The hood over a machine's controls has six sides, 434 mm apart inside, that rise upright to 205 mm above the base and then slope inward at 45° to a flat roof 263 mm up. This piece is the front side. It meets its neighbours at the hood's corners and the roof at its top edge, and it carries a switch panel of 212 × 140 mm, centred 98 mm up, whose four M4 screws sit 98 mm to each side and 63.5 mm above and below that centre. The panel comes off to the front with its switchgear attached, which fills the height from 42 to 153 mm. It serves indoors; 40 are needed a year.

I make wall and slope from one piece of 2 mm DC01 with a single 45° fold, so only the corners and the roof seam are left to weld. Laser cutting suits forty a year, and the hood is powder coated as a whole.

The wall is 250.4 mm wide and stops 0.1 mm short of each corner, for the weld. The sloping part narrows to 185 mm at the roof.

The opening is 194 × 114 mm, from 41 to 155 mm up, so the switchgear passes through with the panel. The panel still covers a rim of 9 mm at the sides and 13 mm above and below. Sheet of 2 mm holds barely three turns of an M4 thread, so the four holes are 5.4 mm, for clinch nuts on the hidden side. They lie just beyond the opening's corners, with 4.6 mm of metal left between.

CAD program (build123d, mm):

```python
"""Front wall."""

import math
from build123d import *

CLINCH = {3: 4.2, 4: 5.4}  # holes for self-clinching parts, which carry every thread in the sheet
SHEET, BEND_R = 2, 2
BOX_FLATS, WALL_H, BOX_H, SLOPE, SEAM = 438, 205, 263, 45, 0.1
BOX_INSIDE = BOX_FLATS / 2 - SHEET
WALL_W = 2 * BOX_INSIDE * math.tan(math.radians(30)) - 2 * SEAM
KNEE = WALL_H - SHEET * math.tan(math.radians(SLOPE / 2))  # where the inner faces of wall and facet meet
FACET = (BOX_H - SHEET - KNEE) / math.sin(math.radians(SLOPE))
ROOF_FLATS = 2 * (BOX_INSIDE - FACET * math.cos(math.radians(SLOPE)) - SEAM / 2)
FACET_W = ROOF_FLATS * math.tan(math.radians(30)) - SEAM
PANEL_Y = 98
OPENING = (194, 114)
PANEL_SCREWS = [(x, PANEL_Y + y) for x in (-98, 98) for y in (-63.5, 63.5)]
HIGH = (Align.CENTER, Align.CENTER, Align.MAX)


def polar(radius, angle):
    return radius * math.cos(math.radians(angle)), radius * math.sin(math.radians(angle))


def at_height(z, points, up=True):
    """Places for holes that enter a face at height z, from above or from below."""
    return [Location((x, y, z), (0 if up else 180, 0, 0)) for x, y in points]


def drilled(diameter, depth):
    Cylinder(diameter / 2, depth, align=HIGH, mode=Mode.SUBTRACT)


def box_wall():
    """A wall with its sloping facet: x across, y up, the inner face on z = 0."""
    run, rise = polar(1, SLOPE)
    reach = BEND_R * math.tan(math.radians(SLOPE / 2))
    facet = Plane((0, KNEE, 0), x_dir=(1, 0, 0), z_dir=(0, run, rise))
    with BuildPart() as wall:
        Box(WALL_W, KNEE - reach, SHEET, align=(Align.CENTER, Align.MIN, Align.MIN))
        revolve(wall.faces().sort_by(Axis.Y)[-1], Axis((0, KNEE - reach, -BEND_R), (-1, 0, 0)), SLOPE)
        with BuildSketch(facet):
            Polygon((-WALL_W / 2, reach), (WALL_W / 2, reach), (FACET_W / 2, FACET), (-FACET_W / 2, FACET), align=None)
        extrude(amount=SHEET)
    return wall.part


with BuildPart() as wall:
    add(box_wall())
    with BuildSketch():
        with Locations((0, PANEL_Y)):
            RectangleRounded(*OPENING, 3)
    extrude(amount=SHEET, mode=Mode.SUBTRACT)
    with Locations(*at_height(SHEET, PANEL_SCREWS)):
        drilled(CLINCH[4], SHEET)

result = wall.part
```
